The glowing tip of a toy robot's hand weapon. A lamp inside it flashes when the robot fires.

- It is held in the weapon's nose, between two halves that close round it. Measured back from the nose's face, their groove runs from 1.4 to 3.0 mm and is 10.8 mm across. Ahead of it the hole is 8.6 mm.
- A collar round the hole stands 2.6 mm ahead of that face.
- The lamp is a 5 mm LED on the same axis. Its 5.8 mm flange ends 3 mm behind the face, and its dome reaches 4.6 mm ahead of it.
- The glow must be red and visible from the front and sides.
- A child may lift the 1 kg robot by the tip: 10 N sideways.
- No sharp edges.
- One per robot, 100,000 a year.

The lamp is plain, so the tip has to colour its light and pass it. Clear red polystyrene does both, and a polished mould keeps it bright.

The part is a cap over the LED, 13.9 mm long and closed in front by a 1.3 mm wall. Its barrel, 8.4 mm across, stands 11 mm out of the nose, so more than 8 mm shows beyond the collar. The bore narrows from 5.4 to 4.8 mm, which clears the LED and lets the core draw out.

A flange, 10.4 mm across and 1.4 thick, lies in the groove with 0.2 mm of play. The halves trap it, and no glue can cloud the plastic.

Lifting the robot bends the barrel at the collar's edge: 10 N x 8.4 mm on walls of about 1.6 mm, less than 2 MPa. Polystyrene is brittle, but that leaves ample room. The front edge is rounded by 0.5 mm. The step 3 mm behind it, from 8.2 to 7.4 mm across, would leave a square outer edge in reach of a child's fingers, which the brief doesn't allow, so that edge is rounded by 0.2 mm, half of the shoulder's width.

The model, in CadQuery:

```python
"""Muzzle. Z = 0 is the back of its flange, 2.9 mm behind the nose's face, and Z runs forward to the tip."""

import cadquery as cq

MUZZLE_D, MUZZLE_LENGTH = 8.4, 8.5


def make_muzzle():
    r, tip = MUZZLE_D / 2, MUZZLE_LENGTH + 5.4
    muzzle = (  # its flange is trapped between the blaster's halves
        cq.Workplane("XZ")
        .polyline([(2.7, 0), (r + 1, 0), (r + 1, 1.4), (r, 1.4), (r - 0.1, tip - 3), (r - 0.5, tip - 3), (r - 0.6, tip), (0, tip), (0, tip - 1.3), (2.4, tip - 1.3)])
        .close()
        .revolve(360, (0, 0, 0), (0, 1, 0))
    )
    muzzle = muzzle.edges(">Z").fillet(0.5)
    return (
        muzzle.edges("%CIRCLE")
        .filter(lambda e: abs(e.radius() - (r - 0.1)) < 0.01 and abs(e.Center().z - (tip - 3)) < 0.01)
        .fillet(0.2)
    )


result = make_muzzle()
```
